- Job: a coloured skirt round the foot of a round delivery robot. It hides the base plate's edge and takes scuffs. Depot staff must be able to replace a damaged stretch without lifting the robot's body off.
- Datum: robot's axis, heights from the floor.
- Base plate: 222 mm radius, from 50 to 58 mm high. The body covers start at 60 mm, and M4 screws pass up into them at 211 mm radius, 24° and 78° each side of front and rear.
- Floor sensors on the plate reach 202 mm from the axis.
- On the centre line the front caster swings out to 216 mm at 58 mm high, and to 222 mm at 45 mm. At the rear a sensor 44 mm wide reaches 216 mm.
- A front bumper, stuck to the front body cover, laps outside at 226.6 mm radius, from 51 mm up. That cover comes off forward, once its leads and the brake release cables are undone; the cables are reached from behind and below, with the rear cover off.
- 300 robots a year; no large moulding tools.

To come off sideways, the skirt must be split. I form one ring in ABS and halve it, so front and rear are the same part and the depot stocks one spare. Each half stops 0.2 mm short of the middle plane. The rear half slides out once its four screws are undone. The front half can't pass the bumper, so it comes off forward together with the front cover, after the rear cover; the body above stays on.

The section is an angle 2 mm thick. Its flange fills the gap between 58 and 60 mm and is clamped there by the covers' own screws, through four 4.5 mm holes. The skirt runs down to 45.5 mm, which is 4.5 mm below the plate. It widens from 226 to 226.5 mm, so it leaves the form easily and still fits behind the bumper.

The flange ends at 203 mm, just outside the floor sensors. One round notch of 59 mm radius, cut out to 222 mm, clears the caster at the front and the sensor at the rear. The skirt itself stays whole.

The part in CadQuery (millimetres):

```python
"""Rim."""

import math
import cadquery as cq

SEAM = 0.2
RIM_WALL = 2
RIM_Z, RIM_TOP, RIM_R, RIM_CORNER = 45.5, 60, 226, 2.5
RIM_IN = 203
RIM_LINE = [(RIM_R + 0.5, RIM_Z), (RIM_R, RIM_TOP), (RIM_IN, RIM_TOP)]
BLOCK_R = 211
BLOCK_AZS = (-78, -24, 24, 78)
CLEAR = {3: 3.4, 4: 4.5, 5: 5.5, 6: 6.6}
FRONT_NOTCH_R, RIM_NOTCH_Y = 59, 163


def polar(r, azimuth):
    return r * math.sin(math.radians(azimuth)), -r * math.cos(math.radians(azimuth))


def inset(line, wall):
    """The line one wall to the left of the given one; it starts level with it."""
    points = [cq.Vector(*p) for p in line]
    normals = [cq.Vector(a.y - b.y, b.x - a.x).normalized() for a, b in zip(points, points[1:])]
    middle = [p + (m + n) * (wall / (1 + m.dot(n))) for p, m, n in zip(points[1:], normals, normals[1:])]
    inner = [points[0] + cq.Vector(wall / normals[0].x, 0), *middle, points[-1] + normals[-1] * wall]
    return [(p.x, p.y) for p in inner]


def formed_wall(line, corner, wall):
    """The section of a vacuum-formed cover."""
    inner = inset(line, wall)
    return (
        cq.Sketch()
        .polygon([*line, *reversed(inner), line[0]])
        .vertices(cq.selectors.NearestToPointSelector(line[1]))
        .fillet(corner)
        .reset()
        .vertices(cq.selectors.NearestToPointSelector(inner[1]))
        .fillet(corner - wall)
        .reset()
    )


rim = (
    cq.Workplane("XZ")
    .placeSketch(formed_wall(RIM_LINE, RIM_CORNER, RIM_WALL))
    .revolve(360, (0, 0, 0), (0, 1, 0))
)

# notch for the front caster
notch = cq.Workplane("XY", origin=(0, -RIM_NOTCH_Y, 0)).circle(FRONT_NOTCH_R).extrude(RIM_TOP + 1)
rear = (
    cq.Workplane("XY")
    .box(3 * RIM_R, 2 * RIM_R, RIM_TOP + 1, centered=(True, False, False))
    .translate((0, -SEAM, 0))
)

result = (
    rim.cut(notch)
    .cut(rear)
    .copyWorkplane(cq.Workplane("XY", origin=(0, 0, RIM_TOP)))
    .pushPoints([polar(BLOCK_R, a) for a in BLOCK_AZS])
    .hole(CLEAR[4], 2 * RIM_WALL)
)
```
